In a mains-powered medical device, an open power supply board stands over an earthed steel tray. Something must keep the board's live underside from reaching the tray if a lead is long or a scrap of wire falls in.

Requirements, from the centre of the board:

- The board is 76.2 x 50.8 mm, and its underside is 6.5 mm above the tray.
- Four standoffs of 4.2 mm diameter rise from the tray at ±34.95 mm along and ±22.25 mm across.
- Free floor: to 50 mm at the end where the earth stud is, and to 35 mm on the side of the aluminium housing.
- It must stay in place when the device is carried or turned over, and must not feed a flame.
- It is fitted by hand before the board; 2,000 are needed a year.

Only a thin barrier fits without using up the air gap, so this is a 0.5 mm polycarbonate film of V0 grade. It leaves 6 mm of air under the board. A self-adhesive back holds it to the tray without screws, which would bring metal closer to the live side.

The sheet is 88.2 x 62.8 mm. It reaches 6 mm past the board on every side, so a lead bent outward at the edge still meets film. It ends 44.1 mm from the centre at the earth stud and 31.4 mm at the housing, inside the free floor.

Four 4.5 mm holes pass over the standoffs with 0.15 mm all round, and these also place the sheet. The corners have a 3 mm radius, as sharp ones would lift first. A steel-rule die cuts outline and holes in one stroke, and is cheap enough for this number.

CAD program (CadQuery, mm):

```python
"""Insulating sheet."""

import cadquery as cq


def both(*points):
    """Each (x, y) on the right and on the left."""
    return [(x, side * y) for x, y in points for side in SIDES]


SIDES = (-1, 1)
SUPPLY_SIZE = (76.2, 50.8)
SUPPLY_HOLES = both((-34.95, 22.25), (34.95, 22.25))

sheet = (
    cq.Workplane("XY")
    .rect(SUPPLY_SIZE[0] + 12, SUPPLY_SIZE[1] + 12)
    .extrude(0.5)
    .edges("|Z")
    .fillet(3)
)
holes = cq.Workplane("XY").pushPoints(SUPPLY_HOLES).circle(4.5 / 2).extrude(0.5)

result = sheet.cut(holes)
```
